- Stiffens one side edge, 206 mm long, of a robot's 1.9 mm sheet deck, and spreads the clamp of the screws that hold the deck to two cross beams.
- Datum: x from mid-length, y inward from the side wall's inner face, z up from the deck.
- Eight M3 cap screws (head 5.5 x 3 mm) come from above at x ±51.6 and ±95.6, y 9 and 33.
- Two adhesive cable clips, 16 x 18 mm, need a flat top at x 0 and 30, y 28.
- Load: 59 N down at mid-length, between the screws at x ±51.6.
- Room: corner posts at x ±103.7; a circuit board from y 41; a motor housing hangs 12 mm above the deck, and nothing may touch it.
- 120 needed a year.

With 12 mm under the motor housing, I choose a flat 38.1 x 9.525 mm tube with 1.4 mm walls. It leaves 2.5 mm above it and 2.9 mm to the board. At 59 N over 103 mm it sees about 4 MPa.

Screw heads on top would use up that gap and get in the way of the leads. The upper wall is therefore opened to 6.5 mm at each screw, and the head goes down through it onto the lower wall, where the hole is 3.4 mm. The clamp then passes through one wall only, so the tube needs no crush sleeves, and the heads end below its top.

Sawn 6063-T6 tube needs two cuts and one drilling jig. The 206 mm length leaves 0.7 mm to each post. The plain top between the holes takes the clips.

CAD program (CadQuery, mm):

```python
"""Lengthwise tube. The solid's y runs from the tube's middle toward the side wall, whose inner face is at y = 19.05."""

import cadquery as cq

M3_CLEAR = 3.4
BODY_X = 150
BODY_Y = 160
PLATE_T = 5
TUBE_WALL = 1.4
POST_L = 41.275
POST_X = BODY_X - PLATE_T - POST_L / 2
CROSS_W = 60.325
CROSS_X = POST_X - POST_L / 2 - CROSS_W / 2
FRAME_BOLT_PITCH, FRAME_BOLT_Y = 44, (127, 151)
RAIL_W, RAIL_H, RAIL_L = 38.1, 9.525, 206         # lengthwise tube over the deck's edge
RAIL_Y, RAIL_ACCESS = BODY_Y - RAIL_W / 2, 6.5    # the screws bear on its lower wall
FRAME_BOLTS = [(e * CROSS_X + d * FRAME_BOLT_PITCH / 2, s * y) for e in (-1, 1) for d in (-1, 1) for s in (-1, 1) for y in FRAME_BOLT_Y]

RAIL_HOLES = [(x, y - RAIL_Y) for x, y in FRAME_BOLTS if y > 0]

tube = (
    cq.Workplane("YZ", origin=(0, 0, RAIL_H / 2))
    .rect(RAIL_W, RAIL_H)
    .rect(RAIL_W - 2 * TUBE_WALL, RAIL_H - 2 * TUBE_WALL)
    .extrude(RAIL_L / 2, both=True)
    .copyWorkplane(cq.Workplane("XY", origin=(0, 0, RAIL_H)))
    .pushPoints(RAIL_HOLES)
    .cboreHole(M3_CLEAR, RAIL_ACCESS, 2 * TUBE_WALL)
)

result = tube
```
